The end wall of a dust hood has a removable plate on each side, 8 mm thick and about 8 kg, that fills the space beside the drum. It is fixed with two M12 x 20 screws from outside; nobody can hold a nut behind it. This part receives them, inside the hood. Take the hood's side skin (3 mm, inner face) and the seam at its foot as datums: the screws are 27 mm in from the skin, 155 and 350 mm above the seam. The fixed upper wall begins 485 mm above the seam, and the drum leaves 150 mm of room in from the skin. It needs to stay on the hood when the plate is off. Two ends with two sides each make 80 a year.

Since no nut can be held, the thread has to be in the strip. At 12 mm thick it gives the M12 screws one diameter of thread, and a 20 mm screw through the 8 mm plate ends flush with its back.

The strip is mild steel flat bar, 60 x 12 mm, sawn to 465 mm and welded to the skin along one edge. This length stops 10 mm short of the seam and of the upper wall, so it backs nearly the whole edge of the plate and stiffens the thin skin there. The two holes are drilled and tapped after welding, so heat cannot pull them out of place, and the threads are masked when the hood is painted.

CAD program (FreeCAD, mm):

```python
"""Backing strip, drawn about the middle of its length and width.

x points to the skin, whose inner face is at x = 30; y points up, and the seam is at y = -242.6.
"""

from math import cos, radians
import FreeCAD as App
import Part
from FreeCAD import Vector

BEAM_H = 200
TYRE_R = 1120
ROLLER_D = 413
CRADLE = 31  # degrees from the vertical
TREAD_SQUEEZE = 1.5  # the treads flatten under the drum's weight
CENTRES = TYRE_R + ROLLER_D / 2 - TREAD_SQUEEZE
BLOCK_H = 79.4
PAD_T = 40
ROLLER_Z = BEAM_H + PAD_T + BLOCK_H
DRUM_Z = ROLLER_Z + CENTRES * cos(radians(CRADLE))
WALL_X = 1245
WALL_Z = 970
SKIN_T = 3
FILLER_X, FILLER_BOLTS_Z, BACKING_W, BACKING_T = 1215, (1125, 1320), 60, 12
BACKING_L, BACKING_X, BACKING_Z = DRUM_Z - WALL_Z - 20, WALL_X - SKIN_T - BACKING_W / 2, (DRUM_Z + WALL_Z) / 2
BACKING_HOLES = [(FILLER_X - BACKING_X, z - BACKING_Z) for z in FILLER_BOLTS_Z]
width = BACKING_W
length = BACKING_L
thickness = BACKING_T
holes = BACKING_HOLES
d = 12

result = Part.makeBox(width, length, thickness, Vector(-width / 2, -length / 2, 0))
for x, y in holes:
    result = result.cut(Part.makeCylinder(d / 2, thickness + 2, Vector(x, y, -1)))

Part.show(result)
```
